Datum: the door's pivot axis, with x toward the machine's side and y to the rear.

- Carries one end of a cabinet door's pivot and stops the door at 100° open.
- Four per machine, at top and bottom of a left and a right door: 600 a year.
- Welded to the front of a frame post, whose face lies at y = 18 and is flat from x = -33 to -3.
- The pivot is a bought M8 screw, 10 long, with a dog point and a lock nut.
- The shut door runs toward -x. Its outer face lies 10 mm in front of the axis.
- Worst load: 100 N against the open door's edge, 520 mm from the axis, shared by two of these parts.

Left and right, top and bottom should be one part, so I make it a flat plate that can be turned over. It is laser-cut from 6 mm S235, which welds to the post and gives the M8 thread nearly five turns.

The stop is a 6 mm pin pressed into a hole of 5.98, which is cut undersize and then reamed, as the laser alone does not hold a press fit. At 100° the door's outer face stands 10 mm from the axis, so the pin's centre goes 13 mm out and 25 mm along the door: x = 17.1, y = -22.4. The pin takes 50 × 520 / 25 = 1,040 N. The door meets it about 5 mm out from the plate, so the pin also tilts in its hole and presses hardest at the mouth: 1,040 / (6 × 6) × (4 + 6 × 5 / 6) = 260 MPa. That is over the 235 MPa at which S235 yields in plain tension, but a hole's wall, backed by the plate, bears about 1.5 times that, or 350 MPa, so it holds. At least 5.6 mm of plate is left round it.

The rear edge, 21 mm long, is the weld. The door's push puts 50 × 538 = 27 N·m into it, and 27,000 / (6 × 21² / 6) = 61 MPa. From there the plate slants forward to the pin, with rounded corners where a hand may pass.

The part in CadQuery (millimetres):

```python
"""Door lug."""

import math
import cadquery as cq


def ring(diameter, angles, about=(0, 0)):
    return [(about[0] + diameter / 2 * math.cos(math.radians(a)), about[1] + diameter / 2 * math.sin(math.radians(a))) for a in angles]


TIGHT = 0.02  # the interference of a light press fit, on top of the oversize of a bought pin or bush
FRAME_FRONT = 128
DOOR_DEPTH = 20
DOOR_PIVOT, DOOR_SWING, LUG_T = (523, 110), 100, 6
STOP_PIN, STOP_LEVER = (6, 16), 25
DOOR_STOP = ring(DOOR_DEPTH + STOP_PIN[0], (DOOR_SWING - 90,), ring(2 * STOP_LEVER, (DOOR_SWING + 180,))[0])[0]  # from the pivot to the pins that the open door meets

lug = (
    cq.Workplane("XY")
    .polyline([(-22, FRAME_FRONT - DOOR_PIVOT[1]), (-1, FRAME_FRONT - DOOR_PIVOT[1]), (26, -13), (26, -31), (9, -31), (-22, 0)])
    .close()
    .extrude(LUG_T)
    .edges("|Z")
    .edges("<Y or >X")
    .fillet(5)
    .faces(">Z")
    .workplane(origin=(0, 0, LUG_T))
    .hole(8)
    .pushPoints([DOOR_STOP])
    .hole(STOP_PIN[0] - TIGHT)
)

result = lug
```
